- Closes the gearbox of a powered leg joint and holds its motor at right angles to the joint axis. Heights are from the gear housing's top face.
- Housing: 101 mm across, eight M4 screws on a 93 mm circle, the first 22.5° from the motor's direction. A gear ring of exactly 85 mm stands 2 mm proud and is true to the axis. The heads of its twelve M3 screws, on a 75 mm circle, reach 5 mm.
- On the axis: a bevel wheel 31 mm over its teeth, which reach 9.4 mm, and a bearing 8 x 16 x 5 from 17 to 22 mm.
- Motor: axis at 16 mm; mounting face 52 mm from the joint axis; 24 mm spigot; four M3 screws, 16 mm apart in height and 52 mm across. Its pinion is 21.7 mm over the teeth, which reach to 10.4 mm from the joint axis; the pinion shaft ends at 11.5 mm.
- Angle encoder on top at 30.5 mm: three M3 screws on a 40 mm circle.
- Tooth force about 113 N. Greased inside.
- 400 a year.

At 113 N of tooth force the load is small; what matters is that two axes meet squarely. So one solid piece holds both the wheel's bearing and the motor's spigot. It is milled from 6061 plate in three set-ups: from below, from above and from the motor's side.

An 85 mm bore, 6 mm deep, drops over the gear ring and centres the lid on it. Above come a 33 mm room for the wheel, about 1 mm clear of the teeth, and the bearing's 16 mm seat with a shoulder at 22.2 mm.

The 24 mm motor bore enters 42.3 mm and stops 9.7 mm from the joint axis. That clears the pinion's teeth by 0.7 mm and its shaft's end by 1.8 mm, and leaves 1.7 mm of wall to the bearing seat.

Only a 9 mm rim spans the full 101 mm. The tower, 62 mm wide at the motor's face, stands just over the gears and that face. Screw heads sit on the rim, in deep counterbores where the tower covers them.

The model, in build123d:

```python
"""Gear lid. Z runs up the joint axis, and the housing's top face lies at Z = 45; X points to the motor."""

import math
from build123d import *

PITCH = {3: 0.5, 4: 0.7, 5: 0.8, 6: 1, 8: 1.25, 10: 1.5, 12: 1.75, 16: 2}
TAP_DRILL = {3: 2.5, 4: 3.3, 5: 4.2, 6: 5, 8: 6.8, 10: 8.5, 12: 10.2, 16: 14}
CLEAR = {3: 3.4, 4: 4.5, 5: 5.5, 6: 6.6, 8: 9, 10: 11}
COUNTERBORE = {4: 8, 5: 10, 6: 11, 8: 15}
LEAD_IN, TIGHT = 0.5, 0.02  # chamfer of a seat; half of TIGHT is taken off the bearing seat's diameter
SPLINE_OD = 85
HOUSING_OD, HOUSING_TOP, HOUSING_PCD = 101, 45, 93
LID_RIM, LID_TOP, LID_R, LID_FACE, LID_W = 54, 75.5, 26, 52, 62
MOTOR_Z = 61
SMALL_BEARING = (8, 16, 5)
SMALL_SEAT = SMALL_BEARING[1] - TIGHT / 2
SMALL_SHOULDER, WHEEL_ROOM, WHEEL_ROOM_TOP = 13.5, 33, 56
INPUT_BEARINGS = (28, 62)
NOSE_D = 24
MOTOR_BOLTS = (16, 52)
BRAKE_PCD = 40
DOWN = (Align.CENTER, Align.CENTER, Align.MAX)


def sin(angle):
    return math.sin(math.radians(angle))


def cos(angle):
    return math.cos(math.radians(angle))


def polar(diameter, count, start=0, z=0):
    return [(diameter / 2 * cos(start + 360 * k / count), diameter / 2 * sin(start + 360 * k / count), z) for k in range(count)]


def corners(span, x=0, y=0, z=0):
    return [(x + i * span[0] / 2, y + j * span[1] / 2, z) for i in (-1, 1) for j in (-1, 1)]


def facing(way, *points):
    """Places at these points whose Z looks that way."""
    return [Plane(p, z_dir=way).location for p in points]


def half_section(outside, inside=None):
    """Section of a turned piece from its outer and inner contours, each as (diameter, z) with z rising."""
    inside = inside or [(0, outside[0][1]), (0, outside[-1][1])]
    points = [(d / 2, 0, z) for d, z in [*outside, *inside[::-1]]]
    return Face(Wire.make_polygon([p for p, q in zip(points, points[1:] + points[:1]) if p != q]))


def drilled(d, depth):
    """A blind hole with its drill point, at the current locations."""
    add(Solid.revolve(half_section([(0, -depth - 0.18 * d), (d, -depth), (d, 0)]), 360, Axis.Z), mode=Mode.SUBTRACT)


def tapped(size, depth):
    """A blind thread, drilled 2.5 pitches deeper."""
    drilled(TAP_DRILL[size], depth + 2.5 * PITCH[size])
    sunk(size, depth)


def sunk(d, depth):
    Cylinder(d / 2, depth, align=DOWN, mode=Mode.SUBTRACT)


MOTOR_SCREWS = [(LID_FACE, y, MOTOR_Z + z) for z, y, _ in corners(MOTOR_BOLTS)]
LID_BORE = [(SPLINE_OD + 2 * LEAD_IN, HOUSING_TOP), (SPLINE_OD, HOUSING_TOP + LEAD_IN), (SPLINE_OD, 51), (WHEEL_ROOM, 51), (WHEEL_ROOM, WHEEL_ROOM_TOP),
            (SMALL_SEAT + 2 * LEAD_IN, WHEEL_ROOM_TOP), (SMALL_SEAT, WHEEL_ROOM_TOP + LEAD_IN), (SMALL_SEAT, INPUT_BEARINGS[1] + 5.2), (SMALL_SHOULDER, INPUT_BEARINGS[1] + 5.2), (SMALL_SHOULDER, LID_TOP)]
PINION_ROOM = 42.3

with BuildPart() as lid:
    with BuildSketch(Plane.XY.offset(HOUSING_TOP)) as tower:
        Circle(LID_R)
        Polygon((0, -LID_R), (34, -LID_W / 2), (LID_FACE, -LID_W / 2), (LID_FACE, LID_W / 2), (34, LID_W / 2), (0, LID_R), align=None)
        fillet(tower.vertices().filter_by_position(Axis.X, -1, 35), 30)
    extrude(amount=LID_TOP - HOUSING_TOP)
    with BuildSketch(Plane.XY.offset(HOUSING_TOP)) as rim:
        Circle(HOUSING_OD / 2)
        Rectangle(LID_FACE, LID_W, align=(Align.MIN, Align.CENTER))
        fillet(rim.vertices().filter_by_position(Axis.X, 0, LID_FACE - 2), 9)
    extrude(amount=LID_RIM - HOUSING_TOP)
    revolve(half_section(LID_BORE), Axis.Z, mode=Mode.SUBTRACT)
    with Locations(*facing((1, 0, 0), (LID_FACE, 0, MOTOR_Z))):
        sunk(NOSE_D, PINION_ROOM)
    with Locations(*facing((1, 0, 0), *MOTOR_SCREWS)):
        tapped(3, 7.5)
    with Locations(*polar(HOUSING_PCD, 8, 22.5, LID_TOP)):
        CounterBoreHole(CLEAR[4] / 2, COUNTERBORE[4] / 2, LID_TOP - LID_RIM)
    with Locations(*polar(BRAKE_PCD, 3, 60, LID_TOP)):
        tapped(3, 8.5)

result = lid.part
```
